A finger-operated bypass in a knee brace's oil unit has a sliding spool, whose stem leaves the aluminium body upward. The gland closes the bore round that stem and limits the spool's travel both ways.

Heights from the body's top face:
- bore: 8.3 mm down to −3, M8 × 1 to −7.9, 7 mm to −9.5, then a honed 6 mm bore that must not be touched; mouth chamfered to 8.9 mm;
- spool: its 5.3 mm collar must stop at −9; above it a 4.5 mm shoulder reaches −5.3 and a 2.94 mm stem goes on up, with an O-ring 2.9 × 1 round it;
- button on the stem: underside at +8, 6 mm across; it must stop after 4 mm;
- a neighbouring head, 14.6 mm across, stands 12.5 mm away.

Oil at 8 bar below, a hard finger push above. 200 a year.

Both stops belong to one piece: the nose at −9 catches the spool's collar, and the top at +4 catches the button. The gland is therefore 13 mm long. It is turned from 303 stainless, which suits a fine thread and a reamed 3 mm guide.

A flange seats on the body's top and fixes the height, so the nose stays 0.5 mm clear of the honed bore. It is 10.2 mm across: wider than the 8.9 mm chamfer, yet 0.1 mm clear of the neighbour's head. Above it an 8 mm hexagon takes the spanner.

From below, a pocket of 4.7 mm, 5 mm deep, houses the stem's O-ring and squeezes it by 12 %. Outside, a groove of 6.7 mm root holds a 1 mm ring against the 8.3 mm bore, squeezed by 20 %. The oil lifts the gland with only 0.8 × 54 = 43 N, which the short thread holds easily.

CAD program (OpenSCAD, mm):

```openscad
// Spool gland, upright on the bore's axis; the body's top face, the brief's zero, lies at z = 149.

$fn = 96;

BODY_TOP = 149;
CHECK_THREAD = 8;  // of 1 mm pitch
FLATS = 8;
SPOOL_STOP = 140;
SPOOL_GLAND_TOP = 153;
SPOOL_STEM = 3;
GLAND_FLANGE = [10.2, 1.2];  // diameter, thickness
STEM_POCKET = [4.7, 5];  // diameter, depth
CARTRIDGE_THREAD_Z = 142.5;
CARTRIDGE_SEAL_Z = 146.8;

ROOT_D = 6.7;
SEAL_GROOVE_W = 1.6;
LAND_D = 8.25;
EDGE = 0.3;
eps = 0.01;

// Revolves a closed profile of [diameter, z] about z.
module spun(points)
    rotate_extrude()
        polygon([for (p = points) [p[0] / 2, p[1]]]);

module hexagon(flats)
    circle(d = flats / cos(30), $fn = 6);

// Its flange seats on the body's top; its nose stops the spool, and stays clear of the honed bore.
difference() {
    union() {
        spun([
            [0, SPOOL_STOP],
            [ROOT_D - 2 * EDGE, SPOOL_STOP],
            [ROOT_D, SPOOL_STOP + EDGE],
            [ROOT_D, CARTRIDGE_THREAD_Z],
            [CHECK_THREAD, CARTRIDGE_THREAD_Z],
            [CHECK_THREAD, CARTRIDGE_SEAL_Z - SEAL_GROOVE_W / 2],
            [ROOT_D, CARTRIDGE_SEAL_Z - SEAL_GROOVE_W / 2],
            [ROOT_D, CARTRIDGE_SEAL_Z + SEAL_GROOVE_W / 2],
            [LAND_D, CARTRIDGE_SEAL_Z + SEAL_GROOVE_W / 2],
            [LAND_D, BODY_TOP],
            [GLAND_FLANGE[0], BODY_TOP],
            [GLAND_FLANGE[0], BODY_TOP + GLAND_FLANGE[1]],
            [0, BODY_TOP + GLAND_FLANGE[1]]
        ]);
        translate([0, 0, BODY_TOP + GLAND_FLANGE[1] / 2])
            linear_extrude(SPOOL_GLAND_TOP - BODY_TOP - GLAND_FLANGE[1] / 2)
                hexagon(FLATS);
    }
    translate([0, 0, SPOOL_STOP - eps]) {
        cylinder(d = SPOOL_STEM, h = SPOOL_GLAND_TOP - SPOOL_STOP + 2 * eps);
        cylinder(d = STEM_POCKET[0], h = STEM_POCKET[1] + eps);
    }
}
```
